- A dam at the open end of a busway housing: it stops wet silicone paste from running inward between a wrapped busbar stack and the cover, and stays there as a second seal.
- Datum: the leg's corner; distances run toward the open end.
- The gap is 2.5 mm high once the cover is bolted down, and 30 mm wide between two metal webs. Its height may vary by a few tenths.
- Paste fills the gap from 378 mm outward. A hard support strip ends at 366 mm on the inner side.
- The part is laid on the stack's polyester wrap by hand, and must stay put while the cover comes down.
- Service: indoors, about 80 °C, no movement beyond the bars' slow growth.
- Four per section, 4,000 a year.

The gap's height varies, so the dam has to be soft and start well oversize. Closed-cell EPDM foam 4 mm thick is squeezed to 2.5 mm, which is 38%. A few tenths either way still leave it pressed on both faces, and closed cells don't soak up paste or water.

The pad is 31 mm wide in a 30 mm gap, so its ends press on the webs as well.

Along the leg it is 10 mm long, from 368 to 378 mm. That leaves 2 mm before the support strip, into which the squeezed foam can bulge.

Self-adhesive sheet holds the pad in place until the cover is on. A simple outline with 0.5 mm corners is blanked from it with a cheap cutting die.

The model, in build123d:

```python
"""Throat seal. A pad of closed-cell EPDM foam on the wrap, from web to web, which backs the sealant. It is drawn free; the cover squeezes it to 2.5. The origin is the middle of its face on the wrap, 373 from the leg's corner; x runs toward the open end."""

from build123d import *

PROFILE_R = 0.5
BARS = 4
BAR_THICK = 6
FILM = 0.5  # two layers of 0.25
WRAP = 0.5  # two turns of 0.25 round the whole stack
LINER = 0.5  # thickness
STACK_PITCH = BAR_THICK + 2 * FILM
STACK_HALF = BARS / 2 * STACK_PITCH + WRAP + LINER
WEB_IN = STACK_HALF
SEAL_LONG, SEAL_THICK = 10, 4
SEAL_WIDE = 2 * WEB_IN + 1

with BuildPart() as seal:
    with BuildSketch():
        RectangleRounded(SEAL_LONG, SEAL_WIDE, PROFILE_R)
    extrude(amount=SEAL_THICK)

result = seal.part
```
